A laser scanner hangs upside down at a robot's nose, and this plate is what it hangs from. With the scanner's middle as datum, its 50 x 50 mm base has four M3 threads, 6.5 mm deep, on a 40 mm square, and in its centre a socket 10 mm (fore and aft) by 14 mm stands 4 mm proud. Four standoffs come down from a roof above, on 53 mm (fore and aft) by 58 mm, each ending in an M3 stud 6 mm long. The nose is 41 mm behind the datum. The scanner weighs 160 g, so a 5 g jolt makes 8 N. Used dry; 20 a year.

With only 8 N to carry, the screws set the thickness, not strength. A standoff's stud has 6 mm for the plate and a 2.4 mm nut. At 3 mm the two take 5.4 mm; 4 mm would leave the nut short of thread. An M3 x 8 screw also puts 5 mm of thread into the scanner and stops short of the bottom of its 6.5 mm hole.

So the plate is a flat 3 mm blank of 5052, laser-cut with all its holes and powder coated. It measures 64 x 68 mm, which leaves 5 mm or more from the middle of each standoff hole to the edge and 9 mm to the nose behind.

The scanner's base lies flat on the underside, with the standoff nuts just outside its case. A 14 x 18 mm window lets the socket through with 2 mm all round, so the plug can be reached from above. The 3.4 mm holes leave a little play for squaring up the scanner.

The part in CadQuery (millimetres):

```python
"""Scanner plate."""

import cadquery as cq

CLEAR = {3: 3.4, 4: 4.5, 5: 5.5, 6: 6.6}
PLATE = 3  # thickness
ROOF_HALF = 34
SCANNER_PITCH = 40
HANGER_PITCH = (53, 58)

socket = cq.Workplane("XY").rect(14, 18).extrude(PLATE).edges("|Z").fillet(3)  # for the scanner's socket

plate = (
    cq.Workplane("XY")
    .rect(HANGER_PITCH[0] + 11, 2 * ROOF_HALF)
    .extrude(PLATE)
    .edges("|Z")
    .fillet(5)
    .cut(socket)
)

holes = (
    cq.Workplane("XY")
    .rarray(*HANGER_PITCH, 2, 2)
    .circle(CLEAR[3] / 2)
    .rarray(SCANNER_PITCH, SCANNER_PITCH, 2, 2)
    .circle(CLEAR[3] / 2)
    .extrude(PLATE)
)

result = plate.cut(holes)
```
